- Carries one spray tip at the foot of a drone's drop rod, and an anti-drip valve. Datum: the valve's axis, z up the rod.
- Rod: tube 12 mm outside, 9 mm bore, ending at z = 14. The body must come off with one screw and turn on the rod for aiming.
- An 8 x 5 mm hose comes down inside the rod onto a 6 mm stainless barb with a 3.2 mm bore. Rod and joint stay dry.
- Valve cap: 32 mm across, thread 21 x 2.5, covering x = 11 to 36. Its diaphragm closes a central seat at x = 22; liquid arrives round the seat and leaves through it.
- Tip cap: quarter-turn, passes over 18 mm, hooks on two 4 mm pegs at z = -27, 22.6 mm over their ends. It presses a 15 mm seal against z = -32 and reaches up to z = -22.5.
- 0.8 L/min at 3 bar, 4 bar at most; farm chemicals.
- 8,000 a year.

Clamp, valve seat, thread and pegs in one small pressure-tight piece call for moulding. PA6-GF30 is stiff enough for the threads. The barb is moulded in, held by a groove round its foot, so the hose joint needs no seal of its own.

Liquid leaves the barb through a 2.5 mm hole at z = 5 into the ring round the valve's seat. When the diaphragm lifts, it returns through a 3 mm hole into the 10 mm outlet bore. A 2 mm partition keeps the two apart. At 0.8 L/min the speed in the smaller hole is 2.7 m/s, a negligible loss against 3 bar.

The rod's socket is 16 mm deep and 12.1 mm wide, with a 1.4 mm slit that one M3 screw closes. The slit also lets the socket spring off its core, so it needs no draft. The screw sits at z = 24.5, above the valve cap's edge at 16.

The valve's thread is formed by the two mould halves.

CAD program (FreeCAD, mm):

```python
"""Nozzle body. One screw pinches it on the rod; slackened, it draws off with the hose's end. The liquid goes from the barb out into the ring room, lifts the valve's diaphragm, and comes back down the seat, under the partition."""

import math

import FreeCAD as App
import Part
from FreeCAD import Vector

DRAFT = 0.6
CLEAR = {3: 3.4, 4: 4.5, 5: 5.5, 6: 6.6}
LOCK_FLANK = 30
ROD_D = 12
ROD_SEAT = 16
NOZZLE_D, NOZZLE_NECK, NOZZLE_TOP, NOZZLE_END, NOZZLE_BORE, GATE_PAD = 18, 16, 30, 32, 10, (-6, 4.5)
PINCH_X, PINCH_Z, PINCH_W, PINCH_R, PINCH_SLIT, PINCH_PLAY = 11.2, 24.5, 6.4, 3.8, 1.4, 0.1  # the clamp on the rod
BARB_D = 6
BARB_BORE = 3.2
BARB_FOOT = 7
VALVE_FACE = 22
VALVE_D, VALVE_ROOT, VALVE_PITCH, VALVE_CREST, VALVE_THREAD, VALVE_TURNS = 21, 19, 2.5, 0.6, 9, 3  # a moulded 21 x 2.5 thread
VALVE_FLOOR, VALVE_ROOM, SEAT_D, SEAT_BORE, FEED_D, FEED_Z, PARTITION = 6.5, 13, 5.8, 3, 2.5, 5, (1.7, 3.7)
BAYONET_Z = 5 - NOZZLE_END
BAYONET_D = 4
BAYONET_R = 11.3
X, Y, Z = Vector(1, 0, 0), Vector(0, 1, 0), Vector(0, 0, 1)


def slope(length, angle):
    return length * math.tan(math.radians(angle))


def outline(profile):
    """A closed wire in the XZ plane."""
    points = [Vector(x, 0, z) for x, z in profile]
    return Part.makePolygon(points + points[:1])


def turned(profile, axis=Z):
    """A solid of revolution from (radius, height) corners; about X, from (length, radius) corners."""
    return Part.Face(outline(profile)).revolve(Vector(0, 0, 0), axis, 360)


def helical(profile, pitch, turns):
    """(radius, height) corners, swept up a right-handed helix about Z."""
    radius, start = profile[0]
    helix = Part.makeHelix(pitch, pitch, radius)
    edges = []
    for turn in range(turns):
        edges += helix.translated(Vector(0, 0, start + turn * pitch)).Edges
    return Part.Wire(edges).makePipeShell([outline(profile)], True, True)


def thread_ridge(root_d, crest_d, crest, start, pitch, turns):
    """The ridge of a moulded thread, outside or inside, with its foot in the wall."""
    foot = root_d / 2 + (0.3 if root_d > crest_d else -0.3)
    half = crest / 2 + slope(abs(crest_d / 2 - foot), LOCK_FLANK)
    return helical([(foot, start - half), (crest_d / 2, start - crest / 2), (crest_d / 2, start + crest / 2), (foot, start + half)], pitch, turns)


PORTS = [(SEAT_BORE, 0, 3), (FEED_D, FEED_Z, 0)]  # drilled from the valve's side: size, height, end


def barb_shank():
    """The part of the hose barb that is moulded in, from its foot up; a groove anchors it."""
    r, seat = BARB_D / 2 + 0.25, NOZZLE_TOP - ROD_SEAT
    return [(r, BARB_FOOT), (r, BARB_FOOT + 2), (r - 0.75, BARB_FOOT + 2), (r - 0.75, seat - 2), (r, seat - 2), (r, seat)]


def pinch_slit():
    sections = []
    for height in (0, 4 * ROD_SEAT):
        grow = slope(height, DRAFT)
        x0, x1, y = -grow, VALVE_FACE + grow, PINCH_SLIT / 2 + grow
        z = NOZZLE_TOP - ROD_SEAT + 3 + height
        sections.append(Part.makePolygon([Vector(x0, -y, z), Vector(x1, -y, z), Vector(x1, y, z), Vector(x0, y, z), Vector(x0, -y, z)]))
    return Part.makeLoft(sections, True, True)


def pinch_slot(radius, y):
    """The clamp's outline, from the rod's axis to the screw's."""
    low, high = PINCH_Z - radius, PINCH_Z + radius
    return Part.Wire([
        Part.LineSegment(Vector(0, y, low), Vector(PINCH_X, y, low)).toShape(),
        Part.Arc(Vector(PINCH_X, y, low), Vector(PINCH_X + radius, y, PINCH_Z), Vector(PINCH_X, y, high)).toShape(),
        Part.LineSegment(Vector(PINCH_X, y, high), Vector(0, y, high)).toShape(),
        Part.Arc(Vector(0, y, high), Vector(-radius, y, PINCH_Z), Vector(0, y, low)).toShape(),
    ])


r, bore, seat, socket = NOZZLE_D / 2, NOZZLE_BORE / 2, NOZZLE_TOP - ROD_SEAT, (ROD_D + PINCH_PLAY) / 2
draft, boss = slope(VALVE_FACE - VALVE_FLOOR, DRAFT), VALVE_ROOT / 2

body = turned([(0, NOZZLE_TOP), (NOZZLE_NECK / 2, NOZZLE_TOP), (NOZZLE_NECK / 2, 16 - NOZZLE_END), (r, 12 - NOZZLE_END), (r, 1 - NOZZLE_END), (r - 1, -NOZZLE_END), (0, -NOZZLE_END)])
added = [
    turned([(0, 0), (0, r - 2), (VALVE_FLOOR - 1, boss), (VALVE_FACE, boss), (VALVE_FACE, 0)], X),
    thread_ridge(VALVE_ROOT, VALVE_D, VALVE_CREST, VALVE_FACE - VALVE_THREAD, VALVE_PITCH, VALVE_TURNS).rotated(Vector(0, 0, 0), Y, 90),
    Part.makeCylinder(GATE_PAD[1] / 2, r, Vector(0, 0, GATE_PAD[0]), -X),
]
bayonet = BAYONET_D / 2 + slope(r, DRAFT)
for side in (1, -1):
    added.append(Part.makeCone(bayonet, bayonet - slope(BAYONET_R, DRAFT), BAYONET_R, Vector(0, 0, BAYONET_Z), Vector(0, side, 0)))
    added.append(Part.makeLoft([pinch_slot(PINCH_R, 0), pinch_slot(PINCH_R - slope(PINCH_W / 2, 1), side * PINCH_W / 2)], True, True))
for shape in added:
    body = body.fuse(shape).removeSplitter()

removed = [
    Part.makeCylinder(socket, ROD_SEAT, Vector(0, 0, seat)),  # a seat without draft: the slit lets it off its core
    pinch_slit(),
    Part.makeCylinder(CLEAR[3] / 2, 2 * PINCH_W, Vector(PINCH_X, -PINCH_W, PINCH_Z), Y),
    turned([(0, PARTITION[1]), (BARB_BORE / 2, PARTITION[1]), (BARB_BORE / 2, BARB_FOOT), *barb_shank(), (0, seat)]),
    turned([(0, PARTITION[0]), (bore - slope(NOZZLE_END, 1), PARTITION[0]), (bore, -NOZZLE_END), (0, -NOZZLE_END)]),
    turned([(VALVE_FLOOR, SEAT_D / 2 + draft), (VALVE_FLOOR, VALVE_ROOM / 2), (VALVE_FACE, VALVE_ROOM / 2 + draft), (VALVE_FACE, SEAT_D / 2)], X),
]
for d, z, end in PORTS:
    removed.append(Part.makeCylinder(d / 2, VALVE_FACE, Vector(end, 0, z), X))
for shape in removed:
    body = body.cut(shape)

result = body.removeSplitter()
Part.show(result)
```
